- Anchors the cable bundle inside a robot's moving arm, so that its twist and pull stop here and do not reach the plugs.
- Stands on a post with two M5 threads, 12 mm apart across the arm. The post's top is the datum.
- The bundle is 24 mm thick, crosses the arm directly above the two screws and is held by one 4.8 mm cable tie.
- A drive belt passes on both sides: 39 mm clear between its runs, from 1 to 11 mm above the post. Neither bracket nor bundle may touch it.
- Worst pull: 220 N, where the tie breaks.
- Dry, some grease. One per robot, 800 a year.

An angle of sheet is enough: a foot for the screws and a tongue for the tie. It is laser cut from 3 mm S235, bent once and zinc plated.

The belt sets the main sizes. A width of 26 mm leaves over 6 mm to each run. The bundle's middle lies 30 mm above the post, so its underside is at 18 mm, 7 mm over the belt.

Two slots of 6 x 3 mm, 14 mm apart, take the tie round the bundle and through the tongue. The screw holes lie 15 mm from the tongue's back: 3 mm of sheet plus half the bundle, which puts the bundle right above them.

At 220 N the bend sees about 220 x 28.5 = 6.3 N m. Over a section of 26 x 3 mm that is 160 MPa, below the steel's yield of 235, so the bend holds until the tie gives way.

CAD program (CadQuery, mm):

```python
"""Tie bracket."""

import cadquery as cq

CLEAR = {2.5: 2.9, 3: 3.4, 4: 4.5, 5: 5.5, 6: 6.6, 8: 9}
TIE_BRACKET = dict(t=3, w=26, foot=23, tongue=46, bundle=30, slots=14, slot=(3, 6), holes=12)
BUNDLE_D = 24
TIE_X = TIE_BRACKET["t"] + BUNDLE_D / 2  # the harness and the bracket's screws, from its back


def angle(t, w, foot, tongue):
    """An angle of sheet: its foot lies on z = 0, its tongue stands at x = 0."""
    return (
        cq.Workplane("XZ")
        .polyline([(0, 0), (foot, 0), (foot, t), (t, t), (t, tongue), (0, tongue)])
        .close()
        .extrude(w / 2, both=True)
        .edges(cq.selectors.NearestToPointSelector((t, 0, t)))
        .fillet(t)
        .edges(cq.selectors.NearestToPointSelector((0, 0, 0)))
        .fillet(2 * t)
    )


def tie_slots(y, height, depth):
    """For a cable tie round a bundle that runs along y."""
    return (
        cq.Workplane("YZ")
        .pushPoints([(y, height + s * TIE_BRACKET["slots"] / 2) for s in (-1, 1)])
        .rect(*TIE_BRACKET["slot"][::-1])
        .extrude(depth)
        .edges("|X")
        .fillet(0.5)
    )


TIE_HOLES = [(TIE_X, s * TIE_BRACKET["holes"] / 2) for s in (-1, 1)]

t = TIE_BRACKET["t"]
bracket = (
    angle(t, TIE_BRACKET["w"], TIE_BRACKET["foot"], TIE_BRACKET["tongue"])
    .cut(tie_slots(0, TIE_BRACKET["bundle"], t))
    .copyWorkplane(cq.Workplane("XY", origin=(0, 0, t)))
    .pushPoints(TIE_HOLES)
    .hole(CLEAR[5], t)
)

result = bracket
```
